- One sheet of the fixed core in a small brushless motor; the glued stack is 10 mm high.
- It fits on a 14.96 mm tube that has a flat 6.98 mm from its axis. The flat must stop the stack from turning under 0.45 N m.
- Around it, 14 magnets run at a radius of 17.8 mm, at up to 1,800 rpm.
- Twelve coils, one on each tooth, are wound in place: 58 turns of wire 0.3 mm over its enamel.
- A 0.15 mm insulating layer will line the slots.
- The winding may reach 100 °C.
- 84,000 sheets a year.

With seven pole pairs at 1,800 rpm the field alternates at 7 × 30 = 210 Hz, so the core needs thin, insulated sheets. I take 0.35 mm M270-35A, fully processed so that it needs no anneal. At 84,000 a year a progressive die pays. A phosphate coat then insulates both faces.

The outside is 35 mm, leaving 0.3 mm of air to the magnets. The bore is 15 mm with a flat at 7 mm, which gives 0.04 mm on the diameter for glue and clocks every sheet alike.

The teeth are 2.8 mm wide. The yoke behind the slots is 1.9 mm at its thinnest, more than the half tooth width of 1.4 mm whose flux it carries. Slot mouths are 1.8 mm; after lining, 1.5 mm remains for the 0.3 mm wire to pass. The tooth tips taper to 0.7 mm at the mouth, before the 0.3 mm radii that round the slot corners.

The model, in FreeCAD:

```python
"""Lamination. One sheet of the stator core, without its insulating coat."""

import math

import FreeCAD as App
import Part
from FreeCAD import Vector

TUBE_D = 15
TUBE_FLAT = 7
CORE_D = 35
TEETH = 12
SHEET_T = 0.35
TOOTH_W, TOOTH_ROOT, TOOTH_NECK = 2.8, 9.4, 16.2  # along the tooth from the axis
SLOT_MOUTH, SHOE_TIP, SLOT_CORNER = 1.8, 0.7, 0.3
TOOTH_PITCH = 360 / TEETH

Z = Vector(0, 0, 1)
PUNCH_Z = -SHEET_T  # the punches stand out on both sides of the sheet
PUNCH_H = 3 * SHEET_T


def on_tooth(along, across):
    """A point of the tooth beside the slot that lies on +x."""
    p = App.Rotation(Z, TOOTH_PITCH / 2).multVec(Vector(along, -across, 0))
    return p.x, p.y


def slot_points():
    """The punch of the slot on +x, as (x, y)."""
    upper = [on_tooth(TOOTH_ROOT, TOOTH_W / 2), on_tooth(TOOTH_NECK, TOOTH_W / 2),
             (CORE_D / 2 - SHOE_TIP, SLOT_MOUTH / 2), (CORE_D / 2 + 1, SLOT_MOUTH / 2)]
    return [(x, -y) for x, y in upper] + upper[::-1]


def slot_punch():
    points = [Vector(x, y, PUNCH_Z) for x, y in slot_points()]
    outline = Part.makePolygon(points + points[:1])
    punch = Part.Face(outline).extrude(Z * PUNCH_H)
    corners = [e for e in punch.Edges if e.BoundBox.ZLength > PUNCH_H / 2]
    return punch.makeFillet(SLOT_CORNER, corners)


def bore_punch():
    half_flat = math.sqrt((TUBE_D / 2) ** 2 - TUBE_FLAT ** 2)
    right = Vector(half_flat, -TUBE_FLAT, PUNCH_Z)
    left = Vector(-half_flat, -TUBE_FLAT, PUNCH_Z)
    arc = Part.Arc(right, Vector(0, TUBE_D / 2, PUNCH_Z), left)
    outline = Part.Wire([arc.toShape(), Part.makeLine(left, right)])
    return Part.Face(outline).extrude(Z * PUNCH_H)


slot = slot_punch()
slots = [slot.rotated(Vector(0, 0, 0), Z, i * TOOTH_PITCH) for i in range(TEETH)]
lamination = Part.makeCylinder(CORE_D / 2, SHEET_T).cut([bore_punch()] + slots)

result = lamination
Part.show(result)
```
